- Lies across the palm and carries the hand in a wrist exoskeleton; held at one end only.
- Datum: the held end, distances along the bar.
- Socket: Ø6 and 6.5 deep in a plastic boss. An M3 screw comes through its floor and reaches 7.5 mm into the bar.
- Hub: a plastic bearing, Ø6 bore and 13 long, sits next to the boss and must turn freely with 0.2 mm of play at each end.
- Foam grip: 65 long, pushed on from the free end up to the hub, its bore cut to suit.
- Load: 4.7 N, 51.5 mm from the datum.
- The bar must not turn while its screw is tightened.
- Mass on the hand counts. 20 a year.

One journal serves both neighbours: Ø5.95 over 19.9 mm, which is the 6.5 mm socket, the 13 mm hub and the play. The shoulder to the 8 mm bar then keeps the hub in place, and the screw draws the journal's end to the bottom of the socket.

The load is small. At the socket's face 4.7 N × 45 mm = 212 N mm acts on about 19 mm³ round the thread, some 11 MPa. So mass sets the rest: 6061-T6, drilled out to 6.8 mm for 57 mm from the free end, which leaves a 0.6 mm wall under the grip.

A 3 mm cross hole 23.5 mm from the end takes a pin to hold the bar while the screw is tightened. The grip covers it afterwards.

Journal and M3 thread are turned in one chucking, so they run true. The bar is then turned round for the deep hole.

The model, in CadQuery:

```python
"""Palm bar."""

import cadquery as cq

M3 = 3.0
DRILL_POINT = 0.3  # of its diameter
HUB_L = 13.0
END_PLAY = 0.2
BAR_D, BAR_L, BAR_CHAMFER = 8.0, 85.0, 0.4
JOURNAL_D, SOCKET_L = 5.95, 6.5  # the journal's end bottoms in the bracket's boss
BAR_THREAD_L, BAR_DRILL_D, BAR_DRILL_L = 8.5, 2.5, 10.5
BAR_BORE, BAR_BORE_L = 6.8, 57.0
TOMMY_D, TOMMY_AT = 3.0, 23.5  # a cross hole holds the bar while its screw is tightened
JOURNAL_L = SOCKET_L + HUB_L + 2 * END_PLAY

bar = (
    cq.Workplane("XY")
    .circle(JOURNAL_D / 2)
    .extrude(JOURNAL_L)
    .faces(">Z")
    .workplane()
    .circle(BAR_D / 2)
    .extrude(BAR_L - JOURNAL_L)
    .faces("<Z or >Z")
    .edges()
    .chamfer(BAR_CHAMFER)
)

screw_hole = (
    cq.Workplane("XZ")
    .polyline([
        (0, 0),
        (M3 / 2, 0),
        (M3 / 2, BAR_THREAD_L),
        (BAR_DRILL_D / 2, BAR_THREAD_L),
        (BAR_DRILL_D / 2, BAR_DRILL_L),
        (0, BAR_DRILL_L + DRILL_POINT * BAR_DRILL_D),
    ])
    .close()
    .revolve(360, (0, 0, 0), (0, 1, 0))
)
bore = (
    cq.Workplane("XZ")
    .polyline([
        (0, BAR_L - BAR_BORE_L - DRILL_POINT * BAR_BORE),
        (BAR_BORE / 2, BAR_L - BAR_BORE_L),
        (BAR_BORE / 2, BAR_L),
        (0, BAR_L),
    ])
    .close()
    .revolve(360, (0, 0, 0), (0, 1, 0))
)
tommy_hole = (
    cq.Workplane("YZ", origin=(0, 0, TOMMY_AT))
    .circle(TOMMY_D / 2)
    .extrude(BAR_D, both=True)
)

result = bar.cut(screw_hole).cut(bore).cut(tommy_hole)
```
